Please design the upper lengthwise member for the outer bay of a welded steel table. The table carries part of a robot track.

It joins two hollow legs, each 80 mm across the track and 120 mm along it, with 802 mm clear between their facing sides. Its top must lie flush with the leg tops, 803 mm above the floor, because 19 mm plates are welded level across leg and member at both ends. A lower member ties the same legs, with its middle 165 mm above the floor.

The carriage's drive can push the table lengthwise with 4.1 kN, shared by eight legs. The member is welded shut at both ends and painted with the table. It works indoors and dry. We need 120 a year.

The legs fix the length at 802 mm, so the choice left is the section. I take square tube in S235, 80 x 80 x 4, sawn to length. Its width equals the leg's, so both sides run flush.

Sway sets the load. Each leg takes 4.1 / 8 = 0.51 kN. The members' middles are 598 mm apart, so the moment at the joint is about 0.51 x 0.598 / 2 = 0.15 kN m. With a section modulus of 28 cm³ that is about 5.5 MPa. Strength is no issue; the depth is there to keep the table stiff.

The legs close both ends when the tube is welded in. A 5 mm hole in the middle of the underside lets the heated air out, and it faces down, so nothing falls in.

The model, in FreeCAD:

```python
"""End top rail."""

import FreeCAD as App
import Part
from FreeCAD import Vector

VENT_D = 5
SECTION = 3000
BED_START = -90
BRACKET_PITCH = 856
STAND_WALL = 4
LEG_W = 80
LEG_D = 120
TOP_H = 80
MID_BAY = BRACKET_PITCH - LEG_D
JOINT_BAY = (SECTION - MID_BAY) / 2 - 2 * LEG_D
END_BAY = JOINT_BAY + BED_START

XZ = App.Placement(Vector(0, 0, 0), App.Rotation(Vector(1, 0, 0), 90))


def rounded_bar(w, h, radius, length):
    """A bar along z about the origin, with its long edges rounded."""
    bar = Part.makeBox(w, h, length, Vector(-w / 2, -h / 2, -length / 2))
    long_edges = [e for e in bar.Edges if abs(e.CenterOfMass.z) < 1e-6]
    return bar.makeFillet(radius, long_edges)


def tube(plane, w, h, wall, length, vent=None, vent_along=0):
    """A hollow section about the origin, square to the plane; vent is the middle of the wall that gets a vent hole."""
    outer = rounded_bar(w, h, 2 * wall, length)
    inner = rounded_bar(w - 2 * wall, h - 2 * wall, wall, length)
    part = outer.cut(inner).transformed(plane.toMatrix())
    if vent is not None:
        z_dir = plane.Rotation.multVec(Vector(0, 0, 1))
        part = part.cut(Part.makeCylinder(VENT_D / 2, wall + 1, z_dir * vent_along + vent, vent * -1))
    return part


length = END_BAY

result = tube(XZ, LEG_W, TOP_H, STAND_WALL, length, Vector(0, 0, -TOP_H / 2))
Part.show(result)
```
